Body of a 4.4 kg tracked inspection robot (100 a year), splashed with mud and taking 1,700 N from each track at a wall. From its plan centre on the ground, x left, y rearward, the lid seats at z 81.5 on M4 at (±33,±141), (±91,±141), (±91,±47); the floor, 25 or more up, takes M3 at (8/80,−28/−114), (8,−69), (−70,−28/−73), (±45,−16.5/40.5), (−72/−16,100). Side frames lie at x ±103 and, from z 57 at mid-length towards each sprocket (left rear, right front), take M5 at (127,0), M4 at (−112,±15), (±25.4,−15), and a motor's 22 boss at (98.4,0) with four M3 on 28 at 45°; at z 57 the front takes lens 18 at x 32, M4 at 50.8x25.4 round it, lamps 8 at x −19/83, the rear M5 at x ±50.8, and at (x,z) switches 6 (83,46/66), antenna 6.5 (−74,65), charge socket 12 (−85,45).

Nearly everything bolts to this body, so its holes should come from one cut. I make it from one laser-cut blank of 1.5 mm 5052-H32 with eight bends, powder coated. No welding is needed.

It is 206 x 300 mm outside, with its floor 32 mm above the ground. Flanges 18 mm wide turn inward at the top to carry the lid's screws, which lie 9 to 12 mm from the walls' outer faces.

Those flanges would trap the brake's punch when the end walls go up. The end bends are therefore only 168.5 mm wide, and the punch passes through the 170 mm between the side flanges. Beyond each bend the end wall carries on as a flat ear that laps the corner. Reliefs of 1.5 mm end the bends. They leave small openings, the floor's edge leaves a slot of 1.5 x 17 mm under each ear, a seam of 0.2 mm runs up each corner, and a gap of 0.75 mm parts the flanges at its top. All are to be closed with sealant.

The motor's hole is 22.2 mm, so the boss locates it. The hole and the gearbox's seat round it are masked from the powder, which at 0.06 to 0.1 mm thick would take up most or all of the 0.1 mm of play a side, and would keep the gearbox's heat from the wall. The holes for clinched parts are masked too, and so are those for the lamps, switches, charge socket and antenna, which have 0.1 mm of play a side or less. Strength at the reliefs under a wall blow is to be tested.

The part in CadQuery (millimetres):

```python
"""Hull tub."""

from math import cos, radians, sin
import cadquery as cq

PITCH = 25.4
RUN_PITCHES = 10
AXLE_Y, AXLE_Z = RUN_PITCHES * PITCH / 2, 57
WHEEL_R = 50.5
ROAD_D, ROAD_PITCH = 40, 50.8
ROAD_Z = AXLE_Z - WHEEL_R + ROAD_D / 2
MODULE = 1
PINION_TEETH = 17
GEAR_TEETH = 40
MESH_PLAY = 0.1  # keeps backlash when the holes in the sheet stray
GEAR_CENTRES = MODULE * (PINION_TEETH + GEAR_TEETH) / 2 + MESH_PLAY
MOTOR_Y = AXLE_Y - GEAR_CENTRES
BOSS_D = 22
MOTOR_PCD = 28
HULL_X, HULL_Y, FLOOR_Z, RIM_Z, HULL_T = 103, 150, 32, 81.5, 1.5
FLANGE_W, SEAM, RELIEF = 18, 0.2, 1.5
END_BEND_X = HULL_X - FLANGE_W - RELIEF / 2  # the brake's punch passes between the side flanges
DECK_Z = FLOOR_Z + HULL_T
LID_SCREW_X, LID_SCREW_Y, END_SCREW_X, SIDE_SCREW_Y = 91, 141, 33, 47
LID_SCREWS = [(s * x, t * y) for x, y in ((END_SCREW_X, LID_SCREW_Y), (LID_SCREW_X, LID_SCREW_Y), (LID_SCREW_X, SIDE_SCREW_Y)) for s in (-1, 1) for t in (-1, 1)]
CLEAR = {2.5: 2.9, 3: 3.4, 4: 4.5, 5: 5.5, 6: 6.2}
CLINCH = {4: 5.4, 5: 6.4}  # holes of the clinch nuts
STANDOFF_D = 4.2
WHEELS = [(AXLE_Y, 0), (-AXLE_Y, 0), *[(k * ROAD_PITCH, ROAD_Z - AXLE_Z) for k in (1, 0, -1)]]
HULL_SPACERS = [(s * ROAD_PITCH / 2, -15) for s in (-1, 1)]
HULL_SCREWS = [(-112, s * 15) for s in (-1, 1)]
STUB_D = 5
CAMERA_X, LAMP_OFFSET, LENS_HOLE = 32, 51, 18
BEZEL_SCREWS = (50.8, 25.4)
LAMP_D = 8
HANDLE_SCREW_X = 50.8
TOGGLE_X, TOGGLE_Z = 83, (66, 46)
TOGGLE_D = 6
SMA_X = -74
SMA_Z = 65
CHARGE_X = -85
CHARGE_Z = 45
CHARGE_D = 12
BATTERY_Y = 12
CLAMP_SCREWS = (90, 57)
BOARD, BOARD_WING, BOARD_AT = (80, 94), (78, 53), (44, -71)  # the wing lies between the right motor and the battery
BOARD_INSET = 4
WING_AT = (-(BOARD[0] + BOARD_WING[0]) / 2, (BOARD[1] - BOARD_WING[1]) / 2)
SENDER_STUDS = 56
SENDER_AT = (-44, 100)
UP = (True, True, False)


def grid(x, y):
    return [(s * x / 2, t * y / 2) for s in (-1, 1) for t in (-1, 1)]


def polar(r, angle):
    return r * cos(radians(angle)), r * sin(radians(angle))


MOTOR_SCREWS = [polar(MOTOR_PCD / 2, 45 + 90 * k) for k in range(4)]
WING_HOLES = [(WING_AT[0] + x, WING_AT[1] + y) for x, y in grid(*(side - 2 * BOARD_INSET for side in BOARD_WING))[:2]]
BOARD_HOLES = [*grid(*(side - 2 * BOARD_INSET for side in BOARD)), *WING_HOLES, (BOARD_INSET - BOARD[0] / 2, WING_HOLES[0][1] + BOARD_INSET)]
BOARD_POSTS = [(BOARD_AT[0] + x, BOARD_AT[1] + y) for x, y in BOARD_HOLES]
CLAMP_POSTS = [(x, BATTERY_Y + y) for x, y in grid(*CLAMP_SCREWS)]
SENDER_POSTS = [(SENDER_AT[0] + s * SENDER_STUDS / 2, SENDER_AT[1]) for s in (-1, 1)]


def floor_holes():
    return (
        cq.Sketch()
        .push([*BOARD_POSTS, *CLAMP_POSTS]).circle(STANDOFF_D / 2).reset()
        .push(SENDER_POSTS).circle(3 / 2).reset()
    )


def side_holes():
    """Seen from outside: y toward the sprocket, and the height over the axles."""
    return (
        cq.Sketch()
        .push([WHEELS[0]]).circle(CLINCH[STUB_D] / 2).reset()
        .push(HULL_SCREWS).circle(CLINCH[4] / 2).reset()
        .push(HULL_SPACERS).circle(4 / 2).reset()
        .push([(MOTOR_Y, 0)]).circle(BOSS_D / 2 + 0.1).reset()
        .push([(MOTOR_Y + x, y) for x, y in MOTOR_SCREWS]).circle(CLEAR[3] / 2).reset()
    )


def front_holes():
    return (
        cq.Sketch()
        .push([(CAMERA_X, 0)]).circle(LENS_HOLE / 2).reset()
        .push([(CAMERA_X + x, y) for x, y in grid(*BEZEL_SCREWS)]).circle(CLEAR[4] / 2).reset()
        .push([(CAMERA_X + s * LAMP_OFFSET, 0) for s in (-1, 1)]).circle(LAMP_D / 2 + 0.1).reset()
    )


def rear_holes():
    return (
        cq.Sketch()
        .push([(s * HANDLE_SCREW_X, 0) for s in (-1, 1)]).circle(CLEAR[5] / 2).reset()
        .push([(-TOGGLE_X, z - AXLE_Z) for z in TOGGLE_Z]).circle(TOGGLE_D / 2 + 0.1).reset()
        .push([(-SMA_X, SMA_Z - AXLE_Z)]).circle(6.5 / 2).reset()
        .push([(-CHARGE_X, CHARGE_Z - AXLE_Z)]).circle(CHARGE_D / 2 + 0.1).reset()
    )


def tub_section(half):
    """Floor, two walls and their inward flanges, bent at a radius of one thickness."""
    high = RIM_Z - FLOOR_Z
    inside = cq.Sketch().rect(2 * (half - HULL_T), high - 2 * HULL_T).vertices().fillet(HULL_T).reset()
    return (
        cq.Sketch()
        .rect(2 * half, high).vertices().fillet(2 * HULL_T).reset()
        .face(inside, mode="s")
        .push([(0, high / 2)]).rect(2 * (half - FLANGE_W), high, mode="s").reset()
    )


WALLS = {"left": cq.Plane((HULL_X, 0, AXLE_Z), (0, 1, 0), (1, 0, 0)), "right": cq.Plane((-HULL_X, 0, AXLE_Z), (0, -1, 0), (-1, 0, 0)),
         "front": cq.Plane((0, -HULL_Y, AXLE_Z), (1, 0, 0), (0, -1, 0)), "rear": cq.Plane((0, HULL_Y, AXLE_Z), (-1, 0, 0), (0, 1, 0))}

bend, ear_x = 2 * HULL_T, END_BEND_X + RELIEF
middle = (0, 0, (FLOOR_Z + RIM_Z) / 2)

sides = cq.Workplane("XZ", origin=middle).placeSketch(tub_section(HULL_X)).extrude(HULL_Y - HULL_T - SEAM, both=True)
corner_reliefs = (
    cq.Workplane("XY", origin=(0, 0, FLOOR_Z))
    .pushPoints([(0, s * HULL_Y) for s in (-1, 1)])
    .box(2 * HULL_X, 2 * bend, bend, centered=UP)
)
ends = cq.Workplane("YZ", origin=middle).placeSketch(tub_section(HULL_Y)).extrude(END_BEND_X, both=True)
end_walls = (
    cq.Workplane("XY", origin=(0, 0, FLOOR_Z + bend + RELIEF / 2))
    .pushPoints([(0, s * (HULL_Y - HULL_T / 2)) for s in (-1, 1)])
    .box(2 * ear_x, HULL_T, RIM_Z - FLOOR_Z - 2 * bend - RELIEF, centered=UP)
)
ears = (
    cq.Workplane("XY", origin=(0, 0, DECK_Z))
    .pushPoints(grid(HULL_X + ear_x, 2 * HULL_Y - HULL_T))
    .box(HULL_X - ear_x, HULL_T, RIM_Z - DECK_Z, centered=UP)  # the end walls lap the corners
)
tub = sides.cut(corner_reliefs).union(ends).union(end_walls).union(ears)

tub = tub.cut(cq.Workplane("XY", origin=(0, 0, FLOOR_Z)).placeSketch(floor_holes()).extrude(HULL_T))
for wall, holes in (("left", side_holes()), ("right", side_holes()), ("front", front_holes()), ("rear", rear_holes())):
    tub = tub.cut(cq.Workplane(WALLS[wall]).placeSketch(holes).extrude(-HULL_T))
tub = tub.cut(
    cq.Workplane("XY", origin=(0, 0, RIM_Z)).pushPoints(LID_SCREWS).circle(CLINCH[4] / 2).extrude(-HULL_T)
)

result = tub
```
